The half-round projection screen of a moving simulator is made of 1 mm sheets, taped at their lower edge to the inside of this rim, which also carries two uprights at 60 and 120 degrees. About the screen's axis the sheets' outer face is at a radius of 1,721 mm, with tape 0.1 mm thick; the two ends meet flat posts whose front faces stand 30 mm behind the axis, centred at 1,741 mm on each side, and are held there by an M8 screw through each post into a tapped plug, 20 mm long, welded into the tube's end; two props come up under the rim with M8 bolts 815 mm to each side. Sheets, frame and cloth load it with about 700 N in motion; three are needed a year.

A true curve matters most here, because the sheets copy it and so does the picture. I roll one length of 40 × 30 × 2 mm tube in 6063-T6, with the 40 mm side radial. At a middle radius of 1,741.1 mm its inner face stands 1,721.1 from the axis, just right for sheet and tape. Rolling strains the outer wall by only 20 / 1,741 = 1.1%.

The ends run straight for 30 mm, so they meet the posts squarely. The 30 mm high face, less its rounded edge, leaves room for a 12 mm strip of tape if the sheets end at mid-height. Over the props, two 14.2 mm holes pass right through to take crush sleeves; without them an M8 bolt would squeeze the 2 mm walls. The rim is painted together with its welded uprights.

CAD program (OpenSCAD, mm):

```openscad
// Lower rim.

$fn = 96;

SIDES = [-1, 1];
TUBE = 30;  // height of the rim's tube
TUBE_WALL = 2;
TUBE_CORNER = 3;
SLEEVE_HOLE = 14.2;
SCREEN_R = 1720;
SCREEN_THICK = 1;
TAPE = 0.1;  // adhesive tape between sheet and rim
RIM_WIDE = 40;
RIM_END = 30;
RIM_R = SCREEN_R + SCREEN_THICK + TAPE + RIM_WIDE / 2;
RIB_X = 815;
eps = 0.1;

module rounded_rectangle(wide, high, r) {
    offset(r = r, $fn = 32)
        square([wide - 2 * r, high - 2 * r], center = true);
}

module tube_section(wide, high, wall = TUBE_WALL) {
    difference() {
        rounded_rectangle(wide, high, TUBE_CORNER);
        rounded_rectangle(wide - 2 * wall, high - 2 * wall, TUBE_CORNER - wall);
    }
}

module rim_section() {
    translate([RIM_R, 0])
        tube_section(RIM_WIDE, TUBE);
}

module rim_end() {
    rotate([90, 0, 0])
        linear_extrude(RIM_END)
            rim_section();
}

function rim_y(x, r = RIM_R) = sqrt(r * r - x * x);

bolt_x = RIB_X;

difference() {
    union() {
        rotate_extrude(angle = 180, $fn = 720)
            rim_section();
        rim_end();
        mirror([1, 0, 0])
            rim_end();
    }
    for (s = SIDES)
        translate([s * bolt_x, rim_y(bolt_x), 0])
            cylinder(d = SLEEVE_HOLE, h = TUBE + 2 * eps, center = true);
}
```
